Two of these, 30 mm apart, form a push rod that bows around a machine's body, so 720 are needed a year. In the plane of the plate, a 12 mm hinge screw passes at (0, 0), and the load acts between there and a ball at (188, 520): up to 4.1 kN of push and 2.2 kN of pull for the pair, reversing. Spacers with 12 mm spigots and M8 screws hold the pair together at (92, 127) and (157, 279). A solid head lies between the upper ends. The middle of its top edge is at (182.5, 477.4), and it leans 7.3° toward +x. It has M8 threads 17.5 mm either side of its axis, 10 and 31 mm below that edge, with 6 mm dowels midway between each pair.

The spacers lie off the line of load, by 53 mm at the upper one, so the plate bends as well as being pushed. It needs width in its own plane: 6 mm S355, 60 mm wide, with edges that follow the spacers in curves of 60 mm radius.

Six windows of 32 × 44 mm lighten it and leave a 14 mm strip on each side. The worst is the one just below the lower spacer. Bending gives 26 MPa there, direct load 12, and shear across the window about 32, so some 70 MPa in all. That is modest for S355 under reversing load.

The profile is laser cut, but the hinge, spacer and dowel holes are drilled and reamed in one jig, because two plates must line up for the hinge to run true. The dowel holes are 6.05 mm and the head's screw holes 9 mm, so dowels locate and screws clamp. The hinge end is rounded to 24 mm.

The model, in OpenSCAD:

```openscad
// Link plate.

$fn = 96;

HANDS = [1, -1];  // right and left
CLEAR_M8 = 9;  // clearance hole
HINGE_BORE = 12;
LINK_T = 6;
LINK_W = 60;
LINK_END_R = 24;
KNEES = [[92, 127], [157, 279]];
LINK_TIP = [188, 520];
LINK_WINDOW = [32, 44];
LINK_WINDOWS = [[0, 51], [0, 116], [1, 45], [1, 111], [2, 50], [2, 116]];  // stretch, distance along it
LINK_WINDOW_R = 8;
HEAD_NECK = 43;
HEAD_SCREW_X = 17.5;
HEAD_SCREW_ROWS = [10, 31];
HEAD_DOWEL_HOLE = 6.05;
EDGE_R = 60;
HEAD_R = 5;
ARC_STEPS = 16;
eps = 0.01;

SPINE = concat([[0, 0]], KNEES, [LINK_TIP]);
HEAD_Y = norm(SPINE[3] - SPINE[2]) - HEAD_NECK;  // the link's top end, along the last stretch

// The direction of a stretch; y runs along the link
function heading(i) = atan2(SPINE[i].x - SPINE[i + 1].x, SPINE[i + 1].y - SPINE[i].y);

// A corner (x, y, radius) given in the frame of stretch i
function corner(i, x, y, r = 0) =
    let (a = heading(i))
    [SPINE[i].x + x * cos(a) - y * sin(a), SPINE[i].y + x * sin(a) + y * cos(a), r];

// The corners of the link's outer (m = 1) or inner edge, from the hinge up
function link_edge(m) = [
    corner(0, m * LINK_END_R, 0),
    corner(0, m * LINK_W / 2, 36, EDGE_R),
    for (i = [1, 2])
        let (kink = heading(i) - heading(i - 1))
        corner(i, m * LINK_W / 2, -m * LINK_W / 2 * tan(kink / 2), EDGE_R),
    corner(2, m * LINK_W / 2, HEAD_Y, HEAD_R)
];

function reversed(list) = [for (i = [len(list) - 1 : -1 : 0]) list[i]];

function xy(p) = [p[0], p[1]];

// The arc of radius r that rounds corner b between a and c
function arc(a, b, c, r) =
    let (
        u = (a - b) / norm(a - b),
        v = (c - b) / norm(c - b),
        half = acos(u * v) / 2,
        centre = b + (u + v) / norm(u + v) * r / sin(half),
        start = b + u * r / tan(half) - centre,
        from = atan2(start.y, start.x),
        sweep = sign(cross(b - a, c - b)) * (180 - 2 * half)
    )
    [for (k = [0 : ARC_STEPS])
        let (t = from + sweep * k / ARC_STEPS)
        centre + r * [cos(t), sin(t)]];

// A face through corners (x, y, radius)
module outline(corners) {
    n = len(corners);
    polygon([
        for (i = [0 : n - 1])
            let (
                b = xy(corners[i]),
                r = corners[i][2],
                points = r > 0
                    ? arc(xy(corners[(i + n - 1) % n]), b, xy(corners[(i + 1) % n]), r)
                    : [b]
            )
            for (p = points) p
    ]);
}

module on_stretch(i, y = 0) {
    translate(SPINE[i]) rotate(heading(i)) translate([0, y]) children();
}

module window() {
    offset(r = LINK_WINDOW_R)
        square(LINK_WINDOW - 2 * [LINK_WINDOW_R, LINK_WINDOW_R], center = true);
}

module hole(d) {
    translate([0, 0, -eps]) cylinder(d = d, h = LINK_T + 2 * eps);
}

difference() {
    linear_extrude(LINK_T) difference() {
        union() {
            outline(concat(link_edge(1), reversed(link_edge(-1))));
            on_stretch(0) circle(LINK_END_R);
        }
        for (w = LINK_WINDOWS) on_stretch(w[0], w[1]) window();
    }

    for (p = concat([[0, 0]], KNEES)) translate(p) hole(HINGE_BORE);

    on_stretch(2, HEAD_Y) for (m = HANDS) {
        translate([m * HEAD_SCREW_X, -(HEAD_SCREW_ROWS[0] + HEAD_SCREW_ROWS[1]) / 2])
            hole(HEAD_DOWEL_HOLE);
        for (row = HEAD_SCREW_ROWS)
            translate([m * HEAD_SCREW_X, -row]) hole(CLEAR_M8);
    }
}
```
